At the bottom of a magnetically floated pump shaft, a nut clamps the thrust disc. A sensor below reads the shaft's height from the nut's end. Distances are below the disc's lower face.

- Shaft: M8 × 1 thread, ending at 8 mm.
- Disc: 9 mm bore, flat lower face.
- Sensor: an inductive coil, 7 mm inside and 14 mm outside, with its face at 9 mm. It needs a flat magnetic target 1 mm away.
- A fixed magnet with an 18 mm bore surrounds the nut. It is fitted afterwards, so the nut can be reached from below while it is tightened.
- The shaft runs up to 48,000 rpm, clockwise seen from above; this must not loosen the nut.
- The magnets pull with 22 N on the disc, up or down.
- Dry nitrogen at low pressure; no plating or grease.
- 600 a year.

Besides clamping, this nut is a sensor target, which rules out the usual non-magnetic stainless steels. I use 430, magnetic and free of plating, turned from bar with the flats milled.

It is 8 mm high, so its end lies level with the shaft's tip and 1 mm from the coil. Nut and shaft together form one flat target, 13 mm across the flats, above a 14 mm coil.

The upper 3.5 mm is round and 14.5 mm across. It presses on the disc over a land 2.75 mm wide, unbroken by flats, so the clamping is even. The lower 4.5 mm is a 13 mm hexagon for a common socket. Its corners would reach 15 mm and are turned down to the same 14.5 mm, which leaves 1.75 mm to the magnet around it.

The thread is right-handed. When the shaft speeds up clockwise seen from above, the nut lags behind and tightens. Braking pulls the other way, so thread lock holds it as well.

The model, in OpenSCAD:

```openscad
// End nut. Origin on the axis at its lower end, Z up; the disc's lower face is at z = NUT_H.

$fn = 96;

HUB_D = 14.5;
NUT_THREAD = 8;
NUT_H = 8;
NUT_FLATS = 13;
NUT_HEX_H = 4.5;
eps = 0.01;

module hex(flats) {
    circle(d = flats / cos(30), $fn = 6);
}

difference() {
    union() {
        // for a socket, while the shaft is held at its upper end
        linear_extrude(NUT_HEX_H + eps)
            intersection() {
                hex(NUT_FLATS);
                circle(d = HUB_D);
            }
        translate([0, 0, NUT_HEX_H])
            cylinder(d = HUB_D, h = NUT_H - NUT_HEX_H);
    }
    translate([0, 0, -eps])
        cylinder(d = NUT_THREAD, h = NUT_H + 2 * eps);
}
```
